A welding table's hollow spindle needs a housing that drops into the cradle's deck. Datum: the deck's seat face, 216 mm across, with a 165 mm bore through the 11 mm of plate below it and six M10 threads on a 188 circle.

Two tapered bearings, 100 x 140 x 25, sit back to back, the backs of their cups at -35 and -67. Outside each is a 120 x 140 x 13 seal, ending at +4 and -106. The spindle's 150 mm flange turns with its underside at +6, and a large gear covers everything from +18 up. A washer turns at -108. Below the deck, a gearbox's corner comes within 81.8 mm of the spindle axis.

With the table upright, 2.9 kN acts 283 mm above the seat; level, 7 kN presses down. Spatter and grinding dust fall from above. 200 a year.

This shape is a flanged tube 122 mm long. Turning it from solid 212 mm bar would send most of the metal to scrap, so I cast it in grey iron around one core. At 200 a year a sand pattern pays, and iron grinds well for the bearing seats.

The flange is 212 mm across and 16 thick, 2 mm under the gear. There is no room for screw heads, so they sink into 10 mm counterbores. The upright load puts about 2,900 x 0.283 / (6 x 0.094 / 2) = 2.9 kN on the worst screw, little for an M10.

Both 140 mm seats end at a 128 mm shoulder, 32 mm long, that sets the cups apart. They are ground in one holding to stay in line. Below the deck the body narrows to 160 mm, which clears the gearbox by 1.8 and leaves 10 mm of wall.

A recess in the top surrounds the spindle's flange with 2 mm gaps, a trap for spatter ahead of the seal. Three M8 threads let screws push the housing out.

The model, in build123d:

```python
"""Spindle housing. z runs up the spindle's axis from the cradle's tilt axis; the deck's seat face is at z = 42."""

import math
from build123d import *

FACE_H = 125
TABLE_GEAR_T = 22
DECK_H = 31
DECK_T = 12
DECK_SEAT_DEEP = 1
PLATE_T = 21
CBORE_D = 18
SPACER_T = 22
CUP_D = 140
BEARING_W = 25
BEARING_GAP = 32
SHOULDER_D = 128
SEAL_W = 13
SEAL_LAND = 16
FLANGE_D = 150
FLANGE_T = 12
HOUSING_D, HOUSING_FLANGE_D, HOUSING_FLANGE_T, HOUSING_PCD, HOUSING_SCREWS, HOUSING_CBORE = 165, 212, 16, 188, 6, 10
HOUSING_BODY_D = 160  # under the pilot, beside the worm box
CLEARANCE = {3: 3.4, 4: 4.5, 5: 5.5, 6: 6.6, 8: 9, 10: 11, 12: 13.5}
HUNG = (Align.CENTER, Align.CENTER, Align.MAX)


def polar(r, angle, about=(0, 0)):
    return about[0] + r * math.cos(math.radians(angle)), about[1] + r * math.sin(math.radians(angle))


def circle_of(d, count, start=0, about=(0, 0)):
    return [polar(d / 2, start + 360 * k / count, about) for k in range(count)]


DECK_TOP = DECK_H + DECK_T
HOUSING_H = DECK_TOP - DECK_SEAT_DEEP  # underside of its flange
PLATE_H = FACE_H - PLATE_T
GEAR_TOP = PLATE_H - SPACER_T
GEAR_H = GEAR_TOP - TABLE_GEAR_T
FLANGE_H = GEAR_H - FLANGE_T
UPPER_H = FLANGE_H - SEAL_LAND  # back of the upper cone
LOWER_H = UPPER_H - 2 * BEARING_W - BEARING_GAP  # back of the lower cone
HOUSING_TOP, HOUSING_FOOT, TRAP_H = HOUSING_H + HOUSING_FLANGE_T, LOWER_H - SEAL_W - 1, FLANGE_H - 2
HOUSING_BOLTS = circle_of(HOUSING_PCD, HOUSING_SCREWS)
JACK_HOLES = circle_of(HOUSING_PCD, 3, 30)  # M8, to push the housing out of the deck


def outline(corners, plane=Plane.XY):
    """A polygon from (x, y) or (x, y, corner radius), its normal that of the plane."""
    points = [c[:2] for c in corners]
    if sum(a[0] * b[1] - a[1] * b[0] for a, b in zip(points, points[1:] + points[:1])) < 0:
        points.reverse()
    with BuildSketch(plane) as sketch:
        Polygon(*points, align=None)
        for x, y, r in (c for c in corners if len(c) > 2 and c[2]):
            fillet(sketch.vertices().sort_by_distance((x, y, 0))[0], r)
    return sketch.sketch


def half_section(points):
    """The (radius, z) outline of a round piece."""
    return outline(points, Plane.XZ)


def holes(points, d, z=0, depth=None):
    """Holes along z in the piece that is being built: through, or so deep under z."""
    with Locations(*[(x, y, z) for x, y in points]):
        Cylinder(d / 2, depth or 1000, align=HUNG if depth else Align.CENTER, mode=Mode.SUBTRACT)


HOUSING_R, TRAP_R, CUP_SEAT_D = (HOUSING_D - 0.15) / 2, FLANGE_D / 2 + 2, CUP_D - 0.05
HOUSING_OUTSIDE = [(HOUSING_BODY_D / 2 - 1, HOUSING_FOOT), (HOUSING_BODY_D / 2, HOUSING_FOOT + 1), (HOUSING_BODY_D / 2, DECK_H), (HOUSING_R, DECK_H + 2.5),
                   (HOUSING_R, HOUSING_H), (HOUSING_FLANGE_D / 2, HOUSING_H), (HOUSING_FLANGE_D / 2, HOUSING_TOP - 1), (HOUSING_FLANGE_D / 2 - 1, HOUSING_TOP)]


def cup_seat(mouth, floor, stock=0):
    """A bearing's and its seal's seat, from the lead-in to the shoulder; it is ground."""
    r = CUP_SEAT_D / 2
    return [(r + 1, mouth), (r - stock, mouth + math.copysign(1 + stock, floor - mouth)), (r - stock, floor), (SHOULDER_D / 2, floor)]


HOUSING_TRAP, UPPER_SEAT, LOWER_SEAT = [(TRAP_R, HOUSING_TOP), (TRAP_R, TRAP_H)], (TRAP_H, UPPER_H - BEARING_W), (HOUSING_FOOT, LOWER_H + BEARING_W)

with BuildPart() as housing:
    revolve(half_section(HOUSING_OUTSIDE + HOUSING_TRAP + cup_seat(*UPPER_SEAT) + cup_seat(*LOWER_SEAT)[::-1]), Axis.Z)
    holes(HOUSING_BOLTS, CLEARANCE[10])
    holes(HOUSING_BOLTS, CBORE_D, HOUSING_TOP, HOUSING_CBORE)
    holes(JACK_HOLES, 8)

result = housing.part
```
